For quick indexing, a dividing head's spindle carries a part that a sliding pin can enter at 24 equal positions. The same part shows the spindle's angle in degrees.

Datum: the front face of the spindle flange, 64 mm across, with three M4 threads on a 28.5 mm radius. Ahead of it the spindle has a 45.98 mm register. The chuck's backplate starts 8 mm ahead of the datum, with a 60 mm boss.

The pin comes from behind on a 49 mm radius. Its tip is 5.98 mm, enters 5 mm past the datum, and tapers over the last 1.5 mm. A fixed pointer ends about 56 mm from the axis, 6 mm ahead of the datum. A 20 Nm cut puts 410 N on the pin. Chips and coolant reach it. We build 1,500 a year.

Twenty-four positions means 24 holes, 15° apart. I ream them 6 mm on the 49 mm radius, right through, so chips can be pushed out. The pin's parallel tip bears on 3.5 mm of hole: 410 / (6 × 3.5) is about 20 MPa, easy for C45. The 0.02 mm of play is 1.4 minutes at that radius.

The disc is turned, 110 mm across and 7 thick, which leaves 1 mm to the backplate. Screw heads therefore have to lie flush, so the three M4 holes are countersunk.

The outer 2.5 mm of the front face is bevelled and carries 360 engraved ticks, longer at every 5 and 10 degrees. There they face the pointer and stay visible beside the chuck. As drawn the scale has no figures, so one 10 degree tick looks like the next and the angle can't be read without counting. Before the plate is made, the figures 0 to 350 must be added, 3 mm high, engraved on the plain 4 mm of rim behind the bevel, one at each 10 degree tick. The 46 mm bore locates on the spindle register, so holes and scale run true with it.

The model, in build123d:

```python
"""Direct plate."""

from collections import namedtuple
from math import cos, radians, sin, sqrt, tan
from build123d import *

Holes = namedtuple("Holes", "places along d depth kind head pitch", defaults=("drill", (), 0))
PITCH = {3: 0.5, 4: 0.7, 5: 0.8, 6: 1, 8: 1.25, 10: 1.5, 12: 1.75}
Z = Vector(0, 0, 1)
UP = (Align.CENTER, Align.CENTER, Align.MIN)


def polar(r, angle):
    return r * cos(radians(angle)), r * sin(radians(angle))


def circle_of(r, count, z, start=0):
    return [(*polar(r, start + 360 * k / count), z) for k in range(count)]


TICK_DEPTH, TICK_ANGLE = 0.25, 60
DIRECT_SEAT = 46
DIRECT_BOLTS = 28.5
DIRECT_D, DIRECT_T, DIRECT_R, DIRECT_HOLE, DIRECT_COUNT = 110, 7, 49, 6, 24
DIRECT_BEVEL = 2.5  # the degree ticks lie on a bevel, not on the rim itself


def tick_length(degree, longest):
    return longest * (1 if degree % 10 == 0 else 0.8 if degree % 5 == 0 else 0.55)


DIRECT_PLATE = [(DIRECT_SEAT, 0, 0.5), (DIRECT_D, 0, 0.2), (DIRECT_D, DIRECT_T, DIRECT_BEVEL), (DIRECT_SEAT, DIRECT_T, 0.3)]
DIRECT_HOLES = [Holes(circle_of(DIRECT_R, DIRECT_COUNT, DIRECT_T), -Z, DIRECT_HOLE, DIRECT_T + 1.5, "ream"), Holes(circle_of(DIRECT_BOLTS, 3, DIRECT_T), -Z, 4.5, DIRECT_T + 1, head=(9,))]
DIRECT_TICKS = [(a, tick_length(a, DIRECT_BEVEL - 0.2)) for a in range(360)]


def section(profile):
    face = Face(Wire.make_polygon([(p[0] / 2, 0, p[1]) for p in profile]))
    for d, z, size in (p for p in profile if len(p) > 2):
        corner = [face.vertices().sort_by_distance((d / 2, 0, z))[0]]
        face = face.chamfer_2d(size, size, corner) if size > 0 else face.fillet_2d(-size, corner)
    return face


def turned(profile, at=Plane.XY, mode=Mode.ADD):
    revolve(at * section(profile), Axis(at.origin, at.z_dir), mode=mode)


def drilled(*sets):
    for h in sets:
        pitch = h.pitch or PITCH.get(h.d)
        with Locations(*[Plane(p, z_dir=h.along) for p in h.places]):
            Cylinder(h.d / 2, h.depth, align=UP, mode=Mode.SUBTRACT)
            if h.kind == "tap":
                Cylinder((h.d - pitch) / 2, h.depth + 2 * pitch, align=UP, mode=Mode.SUBTRACT)
            if len(h.head) == 2:
                Cylinder(h.head[0] / 2, h.head[1], align=UP, mode=Mode.SUBTRACT)
            elif h.head:
                Cone(h.head[0] / 2, 0, h.head[0] / 2, align=UP, mode=Mode.SUBTRACT)


def tick(start, end, up):
    """The vee that an engraving point leaves from start to end on a face."""
    run = Vector(end) - Vector(start)
    half = tan(radians(TICK_ANGLE / 2))
    slope = run.dot(up) / (run - up * run.dot(up)).length
    side = run.cross(up).normalized() * 2 * TICK_DEPTH * half / sqrt(1 - (half * slope) ** 2)
    top = Vector(start) + up * TICK_DEPTH
    return Solid.extrude(Face(Wire.make_polygon([top + side, top - side, top - up * 2 * TICK_DEPTH])), run)


def direct_tick(angle, length):
    rim = DIRECT_D / 2
    return [(*polar(rim - inward, angle), DIRECT_T - DIRECT_BEVEL + inward) for inward in (-0.2, length)]


with BuildPart() as plate:
    turned(DIRECT_PLATE)
    drilled(*DIRECT_HOLES)
    add([tick(*direct_tick(*t), Z) for t in DIRECT_TICKS], mode=Mode.SUBTRACT)

result = plate.part
```
